This base holds the still parts of an optical encoder in line with a motor shaft; the motor's end is warm. Heights are from the motor's rear face, positions from the shaft axis, 0° to the right seen from the rear.

- Motor: opening 26 mm, 4 mm deep; hole 3.1 mm, 2.5 mm deep, at 180°, radius 20; M3 threads at radius 28.5 (90°, 210°, 330°).
- Shaft: 16 mm, turning.
- Glass disc: 44 mm, underside at 17.4 mm, tracks at radius 18.
- Lamp: 5 mm, with a rim 5.8 mm wide and 1 mm high, 7 mm tall above its seat, two leads below; it shines up through the tracks at 0°.
- Circuit board: underside at 21 mm; 3.2 mm holes at radius 28 (30°, 150°, 270°) for 2.9 x 9.5 mm tapping screws; for accurate placing, a 2.05 mm hole at 0° and a slot at 180°, both at radius 28.
- Cover inside: 72 mm, with a flat at 90°, 33.2 mm from the axis.
- 20,000 a year.

PPS with 40% glass keeps its shape on a warm motor, and one moulding can place lamp and board from the same centre.

A 25.8 mm pilot enters the motor's opening. Six small crush ribs stand 0.04 mm proud of the bore on each side, so they centre the base without a machined fit. A 3 mm peg sets the angle.

Three posts rise to 21 mm and take the board's screws in 2.5 mm holes; they are cored from below against sinking. Two further posts end in 2 mm pins, which place the board more closely than screws can. All stand at radius 28, clear of the disc.

A tower at radius 18 seats the lamp at 9.2 mm, so its top stays 1.2 mm under the disc. A slot in its side lets the wires out. The plate is 65 mm across and 3 mm thick, and its 17 mm hole clears the shaft by 0.5 mm.

The part in FreeCAD (millimetres):

```python
"""Encoder base."""

import math

import FreeCAD as App
import Part
from FreeCAD import Vector

DRAFT = 1
CORE_DRAFT = 3
LEAD_IN = 0.5
ENCODER_PILOT_D = 26
INSULATOR_DRAFT = 0.5
TAIL_D = 16
BASE_D = 65
BASE_T = 3
BASE_PILOT_H = 3
BASE_PILOT_PLAY = 0.2
BASE_RIB = (1.2, 0.04, 6)  # crush ribs centre the pilot: size, height over the bore, count
BASE_PEG = (3, 2)  # clocks the base, which fits one way: size and length
BASE_PEG_AT = (-20, 0)
BASE_SCREW_R = 28.5
BASE_SCREW_ANGLE = 90
POST_R = 28
POST_D = 6.4
POST_HOLE = (2.4, 10)
POST_ANGLE = 30
GUIDE_R = 28  # two pins place the board, and with it the reticle: a hole by the sensor, a slot opposite
GUIDE_POST_D = 3.6
GUIDE_PIN = (2, 2.6)
TRACK_R = 18  # the light path lies on +x
LAMP_AT = 9.2
LAMP_RIM = (5.8, 1)
LAMP_PLAY = 0.06
LAMP_TOWER = (8.6, 3.8, 1.6)  # outside, hole under the lamp's seat, slot for its wires
BOARD_AT = 21
M3_HOLE = 3.4


def polar(radius, angle):
    return (radius * math.cos(math.radians(angle)), radius * math.sin(math.radians(angle)))


def circle_of(radius, count, start):
    return [polar(radius, start + k * 360 / count) for k in range(count)]


def slope(height, angle=CORE_DRAFT):
    return height * math.tan(math.radians(angle))


BASE_POINTS = circle_of(BASE_SCREW_R, 3, BASE_SCREW_ANGLE)
POST_POINTS = circle_of(POST_R, 3, POST_ANGLE)
GUIDE_POINTS = circle_of(GUIDE_R, 2, 0)


def turned(points):
    """The solid of revolution about z of an outline given as (radius, z)."""
    outline = Part.makePolygon([Vector(radius, 0, z) for radius, z in points + points[:1]])
    return Part.Face(outline).revolve(Vector(0, 0, 0), Vector(0, 0, 1), 360)


def drafted(point, radius, start, end, draft=DRAFT):
    """A round post or hole at a point, narrowing from z = start to z = end."""
    height = abs(end - start)
    return Part.makeCone(radius, radius - slope(height, draft), height,
                         Vector(point[0], point[1], start), Vector(0, 0, end - start))


def lead_outline(z, inset):
    """The outline of the hole for the lamp's leads and the slot for their wires."""
    radius = LAMP_TOWER[1] / 2 - inset
    side = (LAMP_TOWER[2] + 0.3) / 2 - inset
    end = inset - LAMP_TOWER[0]
    meet = -math.sqrt(radius ** 2 - side ** 2)
    left, right = Vector(TRACK_R - side, meet, z), Vector(TRACK_R + side, meet, z)
    arc = Part.Arc(left, Vector(TRACK_R, radius, z), right).toShape()
    slot = Part.makePolygon([right, Vector(TRACK_R + side, end, z), Vector(TRACK_R - side, end, z), left])
    return Part.Wire([arc] + slot.Edges)


pilot, hole = (ENCODER_PILOT_D - BASE_PILOT_PLAY) / 2, TAIL_D / 2 + 0.5
plate = turned([(hole, BASE_T), (hole + slope(BASE_T, DRAFT), 0), (pilot - 2, 0), (pilot - 2 + slope(BASE_PILOT_H, DRAFT), -BASE_PILOT_H), (pilot - LEAD_IN, -BASE_PILOT_H), (pilot, LEAD_IN - BASE_PILOT_H),
                (pilot, 0), (BASE_D / 2, 0), (BASE_D / 2 - slope(BASE_T, DRAFT), BASE_T)])
peg = turned([(0, 0), (BASE_PEG[0] / 2, 0), (BASE_PEG[0] / 2, LEAD_IN - BASE_PEG[1]), (BASE_PEG[0] / 2 - LEAD_IN, -BASE_PEG[1]), (0, -BASE_PEG[1])])
size, crush, ribs = BASE_RIB
rib = turned([(0, 0), (size / 2, 0), (size / 2, 3 * LEAD_IN - BASE_PILOT_H), (size / 4, LEAD_IN - BASE_PILOT_H), (0, LEAD_IN - BASE_PILOT_H)])
seat_top = LAMP_AT + LAMP_RIM[1] + LEAD_IN

solids = [rib.translated(Vector(x, y, 0)) for x, y in circle_of((ENCODER_PILOT_D - size) / 2 + crush, ribs, 0)]

# posts for the board
solids += [drafted(p, POST_D / 2 + slope(BOARD_AT, DRAFT), BASE_T, BOARD_AT) for p in POST_POINTS]
holes = [drafted(p, POST_HOLE[0] / 2 + 0.05, BOARD_AT, BOARD_AT - POST_HOLE[1], INSULATOR_DRAFT) for p in POST_POINTS]
# the posts are cored from below
holes += [drafted(p, POST_D / 2 - 1.3, 0, BOARD_AT - POST_HOLE[1] - 2) for p in POST_POINTS]

# posts for the pins that place the board
guide_r, pin_r, pin_top = GUIDE_POST_D / 2 + slope(BOARD_AT, DRAFT), GUIDE_PIN[0] / 2, BOARD_AT + GUIDE_PIN[1]
guide = turned([(0, BASE_T), (guide_r, BASE_T), (guide_r - slope(BOARD_AT - BASE_T, DRAFT), BOARD_AT), (pin_r, BOARD_AT),
                (pin_r, pin_top - LEAD_IN), (pin_r - LEAD_IN, pin_top), (0, pin_top)])
solids += [guide.translated(Vector(x, y, 0)) for x, y in GUIDE_POINTS]

# tower for the lamp
tower = drafted((TRACK_R, 0), LAMP_TOWER[0] / 2, BASE_T, seat_top)
tower = tower.cut(Part.makeCylinder((LAMP_RIM[0] + LAMP_PLAY) / 2, seat_top - LAMP_AT, Vector(TRACK_R, 0, LAMP_AT)))
# hole for its leads and slot for their wires; the rim's seat runs nearly all round
leads = Part.makeLoft([lead_outline(seat_top, 0), lead_outline(BASE_T, slope(seat_top - BASE_T, DRAFT))], True, True)
solids.append(tower.cut(leads))

solids.append(peg.translated(Vector(BASE_PEG_AT[0], BASE_PEG_AT[1], 0)))
holes += [drafted(p, M3_HOLE / 2, BASE_T, 0) for p in BASE_POINTS]

base = plate.multiFuse(solids).removeSplitter()
result = base.cut(holes).removeSplitter()
Part.show(result)
```
